Four hidden clamps hold the front of a public-area electrical panel to its box: 12,000 a year. Each is worked with a screwdriver through the open door.

Datum: the clamp screw's axis and the trim's back face; x toward the box's side, y back, in mm.

- Screw: M5, from the front, through a 9 long spacer that stands on a seat at y = 4.5. A compression spring round the spacer, 11.2 in outside diameter, pushes the clamp back from the seat.
- Box flange to grip from behind: back face y = 1.5, free edge x = 113.5. The box's side wall is at x = 131.
- Earth: the clamps bond the front to the box, so the flange's back face and the clamps' seats on the door frame are bare metal.
- Door frame's upright: x = -18.3 to -19.5. A slot in it, y = 14 to 21, runs from 4 on one side of the axis to 15.9 on the other; the clamp may bear on it and be stopped by it.
- Inner shield: y = 24, from x = -20.5 inward.
- Slackened, the clamp must clear the flange, so that the front lifts off. The user must see how it stands.
- A 50 N push on the open door, at mid-height, pulls each of two clamps with 50 × 275/498/2 = 14 N.

The clamp is a lever. Its toe grips the flange 123 mm from the screw, and its tail bears on the slot's front edge, 18.9 mm on the other side. As the screw draws the hub forward, the toe presses. After 0.5 mm the hub meets the spacer, which limits the toe to about 40 N, an estimate to be tested, against the 14 N needed.

At the hub's hole this bends the arm with 40 × 123/(17.6 × 4²/6) = 105 MPa, well within S355. The arm tapers from 24 mm there to 12 mm at the toe, as the bending falls.

Turned by 30°, the toe reaches only 125 cos 30° + 6 sin 30° = 111.3 mm and clears the flange by 2.2 mm. The tail, 8 mm wide, meets the slot's ends at both limits. It shows 9.5 mm beyond the upright, so the user sees the clamp's position.

A 6.4 mm hole takes a clinched locknut, whose drag swings the arm with the screw. At 12,000 a year a progressive die pays; the clamps are then zinc plated.

The model, in FreeCAD:

```python
"""Trim clamp. Its screw swings the toe behind the box's bare flange, then levers it tight about the tail, which shows how the clamp stands.
The arm's weight gives 40 N mm; its locknut drags with 200 N mm or more, and the spring's friction holds it where it is left.
Here x runs from the screw's axis away from the box's side, and z forward; z = 0, the arm's front face, is the brief's y = 14."""

import FreeCAD as App
import Part
from FreeCAD import Vector
from math import asin, atan2, cos, degrees, radians, sin

LEFT, RIGHT = (-1, 1)
CLINCH_HOLE = 6.4
BOX_W = 508
BOX_T, BOX_FLANGE = 1.5, 19
CLAMP_X = 121.5
CLAMP_Y = 14
CLAMP_T, CLAMP_TAIL, CLAMP_TAIL_W = 4, 25, 8
CLAMP_HUB_D = 24
CLAMP_TOE_W = 12
CLAMP_REACH = (BOX_W - BOX_FLANGE) / 2 - CLAMP_X


def polar(radius, angle, about=(0, 0)):
    return about[0] + radius * cos(radians(angle)), about[1] + radius * sin(radians(angle))


def trim_clamp_arm():
    """The flat arm: a tapered neck, a round hub, and a tail filleted into the hub."""
    neck, hub = 3 * CLAMP_T - CLAMP_REACH, CLAMP_HUB_D / 2
    taper = degrees(atan2(hub - CLAMP_TOE_W / 2, -neck))
    shoulder = 90 + 2 * taper  # where the neck's side leaves the hub
    root = degrees(asin((CLAMP_TAIL_W / 2 + CLAMP_T) / (hub + CLAMP_T)))  # where the tail's fillet meets the hub

    def at(x, y):
        return Vector(x, y, -CLAMP_T)

    def flank(side):
        """One side's edges, from the neck's end to the tail's."""
        centre = polar(hub + CLAMP_T, side * root)
        hub_start = at(*polar(hub, side * shoulder))
        hub_middle = at(*polar(hub, side * (shoulder + root) / 2))
        hub_end = at(*polar(hub, side * root))
        fillet_middle = at(*polar(CLAMP_T, side * (root + 450) / 2, centre))
        fillet_end = at(centre[0], side * CLAMP_TAIL_W / 2)
        return [
            Part.LineSegment(at(neck, side * CLAMP_TOE_W / 2), hub_start).toShape(),
            Part.Arc(hub_start, hub_middle, hub_end).toShape(),
            Part.Arc(hub_end, fillet_middle, fillet_end).toShape(),
            Part.LineSegment(fillet_end, at(CLAMP_TAIL, side * CLAMP_TAIL_W / 2)).toShape(),
        ]

    tail_end = Part.Arc(at(CLAMP_TAIL, -CLAMP_TAIL_W / 2), at(CLAMP_TAIL + CLAMP_TAIL_W / 2, 0), at(CLAMP_TAIL, CLAMP_TAIL_W / 2)).toShape()
    neck_end = Part.LineSegment(at(neck, CLAMP_TOE_W / 2), at(neck, -CLAMP_TOE_W / 2)).toShape()
    outline = Part.Wire([*flank(LEFT), tail_end, *reversed(flank(RIGHT)), neck_end])
    return Part.Face(outline).extrude(Vector(0, 0, CLAMP_T))


def trim_clamp_toe():
    """The toe, bent up from the end of the neck."""
    neck, top = 3 * CLAMP_T - CLAMP_REACH, CLAMP_Y - BOX_T
    inside, outside = CLAMP_T / 2 - CLAMP_REACH, -CLAMP_T / 2 - CLAMP_REACH
    centre = (inside + CLAMP_T, CLAMP_T)

    def at(x, z):
        return Vector(x, -CLAMP_TOE_W / 2, z)

    def bend(radius, *angles):
        return Part.Arc(*[at(*polar(radius, angle, centre)) for angle in angles]).toShape()

    section = Part.Wire([
        Part.LineSegment(at(neck, -CLAMP_T), at(centre[0], -CLAMP_T)).toShape(),
        bend(2 * CLAMP_T, 270, 225, 180),
        Part.LineSegment(at(outside, CLAMP_T), at(outside, top)).toShape(),
        Part.LineSegment(at(outside, top), at(inside, top)).toShape(),
        Part.LineSegment(at(inside, top), at(inside, CLAMP_T)).toShape(),
        bend(CLAMP_T, 180, 225, 270),
        Part.LineSegment(at(centre[0], 0), at(neck, 0)).toShape(),
        Part.LineSegment(at(neck, 0), at(neck, -CLAMP_T)).toShape(),
    ])
    return Part.Face(section).extrude(Vector(0, CLAMP_TOE_W, 0))


clamp = trim_clamp_arm().fuse(trim_clamp_toe()).removeSplitter()
clamp = clamp.cut(Part.makeCylinder(CLINCH_HOLE / 2, 3 * CLAMP_T, Vector(0, 0, -2 * CLAMP_T)))

result = clamp
Part.show(result)
```
